- Keeps a toothed belt from climbing off the open upper side of a pulley at a small robot's elbow.
- Datum: the pulley's open face, upward.
- The pulley has 48 teeth of 2 mm pitch and a tip radius of 15.0. The belt's back runs at radius 15.7.
- The pulley's hub passes through: 24 across with one flat, ending at 3.2.
- A ring magnet, 28.4 x 24 x 2.7, is bonded to the hub above this piece and may not stand above the hub's end. Sensors nearby read its field.
- The upper arm's wall passes at radius 18.2.
- The belt only brushes against it, at 120 deg/s or less.
- 30,000 a year.

Between pulley and magnet there is 3.2 - 2.7 = 0.5 mm, so this has to be sheet. A ring 0.46 mm thick fits, and at this number it is blanked in a die.

Aluminium is the safe choice next to the magnet, because a steel ring would lead part of the field away from the sensors. 5052 blanks cleanly and is stiff enough: the ring lies on the pulley's face and overhangs the teeth by only 1.7 mm.

The outside is 33.4 mm across, which stands 1 mm above the belt's back and stays 1.5 mm inside the arm's wall. The bore is a plain 24.2 mm circle. The ring carries no torque, so it may ignore the hub's flat; pulley and magnet shut it in. It is tumbled, since a burr would cut the belt's edge.

The model, in build123d:

```python
"""Elbow flange."""

import math
from build123d import *

GAP = 0.2  # the bore's play on the hub, across the diameter
BELT_PITCH = 2
WHEEL_TEETH = 48
PULLEY_RIM = 1.4
FLANGE_T = 0.46
ELBOW_SEAT_D = 24


def pitch_radius(teeth):
    return teeth * BELT_PITCH / (2 * math.pi)


UP = (Align.CENTER, Align.CENTER, Align.MIN)
teeth = WHEEL_TEETH
seat = ELBOW_SEAT_D

with BuildPart() as flange:
    Cylinder(pitch_radius(teeth) + PULLEY_RIM, FLANGE_T, align=UP)
    Cylinder((seat + GAP) / 2, FLANGE_T, align=UP, mode=Mode.SUBTRACT)

result = flange.part
```
